A carriage slides up and down a 30 mm column and is kept from turning by a key on one flank of the column's keyway. The play left on the other flank has to go. Origin: column axis, at the carriage's underside; z up.

The keyway faces -x. It is 10.1 wide (y ±5.05), 3.5 deep, its floor at x -11.5, with round ends. The new part bears on the +y flank and must also end the downward travel at the keyway's lower end. It hangs under the carriage, which has M4 threads at x -13, y 21.5 and 40. A lead screw 16 mm across turns at x -32, y 0.

A sideways push of 10 N on the nozzle, 310 mm out, comes to about 235 N at the flank. Sliding is by hand, greased. 200 needed yearly.

What's needed is a finger in the keyway that can be shifted sideways and locked. Phosphor bronze slides well on the steel flank, and the shape mills out of 8 mm flat bar.

The finger reaches to x -12, half a millimetre short of the keyway's floor, and touches only the +y flank. From there a strip passes between column and lead screw, staying 1 mm clear of the screw, to a pad under the two M4 threads. The 4.5 mm holes allow a quarter of a millimetre each way: push the gib up to the flank, then tighten.

The strip is 5.5 x 8 mm at its narrowest. The 235 N acts about 7 mm to one side of it, giving 40 MPa in bending and 5 in tension, which bronze carries easily. The inner corners have 2 mm radii. The finger's lower corner is rounded to 5 mm, so it meets the keyway's round end on a surface when it stops the carriage.

The model, in build123d:

```python
"""Gib. Shifts on its screws to take the play out of the keyway; its round nose is the lower stop."""

from typing import NamedTuple
from build123d import *

UP = (0, 0, 1)
ORIGIN = (0, 0, 0)
CLEARANCE = {3: 3.4, 4: 4.5, 5: 5.5, 6: 6.6, 8: 9}
COUNTERBORE = {3: 6, 4: 8, 5: 10, 6: 11}
DRILL_POINT = 0.3  # of the diameter, at 118 degrees


class Drilling(NamedTuple):
    """A hole from its mouth inward."""

    at: tuple
    way: tuple
    d: float
    depth: float
    through: bool = False
    flat: bool = False
    fit: bool = False
    lead: float = 0
    tap: float = 0
    pitch: float = 0
    tap_depth: float = 0
    sink_d: float = 0
    sink: float = 0


def clear(size, at, way, depth, sink=0):
    return Drilling(at, way, CLEARANCE[size], depth, through=True, sink_d=COUNTERBORE[size] if sink else 0, sink=sink)


CARRIAGE_HALF = 19
GUIDE_KEY_W = 10
GUIDE_KEY_H = 8
KEYWAY_W = GUIDE_KEY_W + 0.1
GIB_T, GIB_NOSE_R, GIB_PLAY = 8, GUIDE_KEY_W / 2, 0.01  # the key runs on the keyway's front flank, the gib is set up to the rear one
KEY_FLANK = (KEYWAY_W - GIB_PLAY) / 2
CARRIAGE_BLOCK = ((-20, 29), (-20, 45), (-CARRIAGE_HALF, CARRIAGE_HALF))
GIB_TONGUE = ((-15.3, CARRIAGE_BLOCK[0][0] + GUIDE_KEY_H), (-0.5, KEY_FLANK), (-GIB_T, 0))
GIB_BLOCK, GIB_THROAT_X, GIB_THROAT_R = ((-23, -8), (GIB_TONGUE[1][0], CARRIAGE_BLOCK[1][1]), GIB_TONGUE[2]), -17.5, 2
GIB_BACK = [(GIB_THROAT_X, KEY_FLANK), (GIB_THROAT_X, 9), (GIB_BLOCK[0][1], 17), *[(GIB_BLOCK[0][i], GIB_BLOCK[1][j]) for i, j in ((1, 1), (0, 1), (0, 0))]]
GIB_SCREWS = [(-13, y) for y in (21.5, 40)]
GIB_FIXING = [clear(4, (x, y, -GIB_T), UP, GIB_T) for x, y in GIB_SCREWS]


def block(xs, ys, zs, mode=Mode.ADD):
    with Locations((min(xs), min(ys), min(zs))):
        Box(abs(xs[1] - xs[0]), abs(ys[1] - ys[0]), abs(zs[1] - zs[0]), align=Align.MIN, mode=mode)


def prism(corners, z0, z1, plane=Plane.XY, mode=Mode.ADD, r=0):
    with BuildSketch(plane.offset(z0)) as outline:
        Polygon(*corners, align=None)
        if r:
            fillet(outline.vertices(), r)
    extrude(outline.sketch, z1 - z0, dir=plane.z_dir, mode=mode)


def turned(profile, at=ORIGIN, way=UP, mode=Mode.ADD):
    """Revolves a profile of (diameter, length along the axis), closed over the axis."""
    axis = Plane(at, z_dir=way)
    points = [(0, profile[0][1]), *[(d / 2, z) for d, z in profile if d], (0, profile[-1][1])]
    with BuildSketch(Plane(at, axis.x_dir, -axis.y_dir)) as section:
        Polygon(*dict.fromkeys(points), align=None)
    revolve(section.sketch, Axis(at, way), mode=mode)


def drill(holes):
    for h in holes:
        mouth = h.tap or h.d
        profile = [(h.sink_d, 0), (h.sink_d, h.sink)] if h.sink else []
        profile += [(mouth + 2 * h.lead, h.sink), (mouth, h.sink + h.lead)]
        if h.through:
            profile += [(mouth, h.depth - h.lead), (mouth + 2 * h.lead, h.depth)]
        else:
            profile += [(mouth, h.tap_depth), (h.d, h.tap_depth)] if h.tap else []
            profile += [(h.d, h.depth), (0, h.depth + (0 if h.flat else DRILL_POINT * h.d))]
        turned(profile, h.at, h.way, Mode.SUBTRACT)


with BuildPart() as gib:
    block(*GIB_TONGUE)
    fillet(gib.edges().filter_by(Axis.X).group_by(Axis.Z)[0].sort_by(Axis.Y)[-1], GIB_NOSE_R)
    prism([*[(GIB_TONGUE[0][0], y) for y in GIB_TONGUE[1]], *GIB_BACK], *GIB_BLOCK[2])
    fillet(gib.edges().filter_by(Axis.Z).group_by(Axis.X)[1], GIB_THROAT_R)
    drill(GIB_FIXING)

result = gib.part
```
